Inside a sealed plastic dome at the front of a pool cleaner we need ballast of at least 75 g. The dome's cavity starts at its open rim with a straight part, 32.6 mm across and 3.1 mm long, and ends in a hemisphere of the same diameter. The lid presses on the ballast at three points, 11.25 mm from the axis; it needs a flat face there, 1.2 mm inside the rim. The ballast must not rattle when the cleaner jerks six times a second. The cavity is welded shut and should stay dry, but a leak must not at once stain the pool with rust. It is handled loose before assembly. Make 50,000 a year as cheaply as you can.

With a little clearance, the space under the lid leaves about 10.5 cm³ for the core. A zinc casting of that volume would weigh about 70 g and miss the target; steel would weigh 10.5 × 7.85 = 82 g. The core as drawn is a little smaller, because its dome is set in by the step described below: 10.1 × 7.85 = 79 g, which still meets the 75 g.

The shape is a dome of 16.15 mm radius on a short straight skirt, 18.2 mm high in all. That leaves 0.15 mm round it, so it drops in without jamming and touches the top of the cavity. The flat base then lies where the lid's three points clamp it.

The form is solid and round, with no undercut, so a slug of C10C wire can be upset cold into it in a die. Turning it from bar would cut a good part of the steel away as chips. A small step of 0.3 mm lies where skirt and dome meet.

An 8 µm zinc coat protects it in storage, and for a while if the weld should leak.

The part in CadQuery (millimetres):

```python
"""Weight core. Its flat base is at z = 0, 1.2 mm inside the plastic dome's rim; z runs into the dome."""

import cadquery as cq

WEIGHT_R = 18
WEIGHT_SKIRT = 5.5
WEIGHT_WALL = 1.7
CAP_T = 2
PIP_H = 1.6
CORE_Z = CAP_T + PIP_H

r = WEIGHT_R - WEIGHT_WALL - 0.15
skirt = WEIGHT_SKIRT + 0.15 - CORE_Z
core = (
    cq.Workplane("XZ")
    .moveTo(0, 0)
    .lineTo(r, 0)
    .lineTo(r, skirt)
    .lineTo(r - 0.3, skirt + 0.1)
    .radiusArc((0, skirt + r), -r)
    .close()
    .revolve(360, (0, 0, 0), (0, 1, 0))
)

result = core
```
